- A portable wire feeder of about 31 kg hangs from one moulded handle. This part carries that weight down to the feeder's steel floor.
- Datum: the floor's upper face.
- The handle's leg is a channel 26 mm wide inside. It sits over the part from the front and is held by two M6 bolts at heights of 253 and 301 mm.
- The hand pulls at a height of 363 mm, about 67 mm in front of the part's axis and 24 mm to one side.
- A 4 mm steel plate that carries the spool stands against the front face lower down, and can be welded to.
- Allow for a jerk of twice the weight.
- 300 a year.

The pull is off-centre, so this is a bending problem. A jerk of 2 × 31 × 9.81 = 608 N at 67 mm gives 41 N·m, and the 24 mm add 15 N·m sideways. The channel takes 25 mm with a little play, so I try 25 mm square tube with a 2 mm wall. Less the bolt holes, its section modulus is about 910 mm³ against the main pull and 1,180 sideways, and with the straight pull the stresses add up to about 62 MPa. S235 bears that easily.

Square tube also gives the handle a flat face to bear on, and the channel's sides keep it from turning about the bolts. The 6.6 mm holes go through both walls, so each M6 bolt passes right through to a nut behind, and no thread depends on 2 mm of steel.

The tube is sawn to 323 mm, 22 mm above the upper bolt, drilled in a jig, and welded to the floor and the spool's plate before coating. Its top stays open for a plastic plug.

CAD program (build123d, mm):

```python
"""Handle post. Stands behind the spool cover and takes the feeder's weight from the handle to the base"""

from collections import namedtuple
from types import SimpleNamespace as Sizes
from build123d import *

CUT = Mode.SUBTRACT
Y = Vector(0, 1, 0)
CLEAR = {2.5: 2.9, 3: 3.4, 4: 4.5, 5: 5.5, 6: 6.6, 8: 9, 10: 11}
TUBE_WALL = 2
TUBE_CORNER = 4
FEEDER = Sizes(rear=-645, front=-255, case=215, near=-140, width=230, rail=25, rails=(-600, -300), t=2, eave=312, slope=8, door_top=52, visor=12)
HANDLE_POST = Sizes(x=-238, top=325, bolts=(255, 303))
Bore = namedtuple("Bore", "at along d depth tap tap_depth sink ream counter", defaults=(0, 0, 0, 0, ()))


def frame(origin, z, x=None):
    return Location(Plane(origin, x_dir=x, z_dir=z))


def outline(points, plane=Plane.XY):
    """A sketch through corners; a third number rounds that corner, or chamfers it if negative."""
    with BuildSketch(mode=Mode.PRIVATE) as sketch:
        with BuildLine():
            Polyline([p[:2] for p in points], close=True)
        make_face()
        for u, v, size in (p for p in points if len(p) == 3):
            corner = sketch.vertices().sort_by_distance((u, v, 0))[0]
            fillet(corner, size) if size > 0 else chamfer(corner, -size)
    return plane * sketch.face()


def drill(bores):
    """Cuts holes as their tools leave them: point, thread, countersink and counterbore."""
    tools, air = [], 0.2
    for b in bores:
        r = b.d / 2
        mouth = (b.tap or b.ream or b.d) / 2
        side = [(0, b.depth + 0.6 * r), (r, b.depth)]
        if mouth > r:
            side += [(r, b.tap_depth), (mouth, b.tap_depth)]
        if b.sink:
            side += [(mouth, b.sink / 2 - mouth), (b.sink / 2 + air, -air)]
        elif b.counter:
            side += [(mouth, b.counter[1]), (b.counter[0] / 2, b.counter[1]), (b.counter[0] / 2, -air)]
        else:
            side += [(mouth, -air)]
        tools.append(frame(b.at, b.along) * Rot(0, 0, 35) * revolve(outline(side + [(0, -air)], Plane.XZ), Axis.Z, mode=Mode.PRIVATE))
    add(tools, mode=CUT)


def vent(length, side):
    """Lets the air out of a tube that is welded shut"""
    return [Bore(Vector(0, side / 2, length / 2), -Y, 4, 4)]


def handle_post_holes():
    return [Bore(Vector(0, -FEEDER.rail / 2, z - FEEDER.t), Y, CLEAR[6], FEEDER.rail + 0.5) for z in HANDLE_POST.bolts]


length = HANDLE_POST.top - FEEDER.t
side = FEEDER.rail
holes = handle_post_holes()

with BuildPart() as part:
    with BuildSketch():
        RectangleRounded(side, side, TUBE_CORNER)
        RectangleRounded(side - 2 * TUBE_WALL, side - 2 * TUBE_WALL, TUBE_CORNER - TUBE_WALL, mode=CUT)
    extrude(amount=length)
    drill(holes or vent(length, side))

result = part.part
```
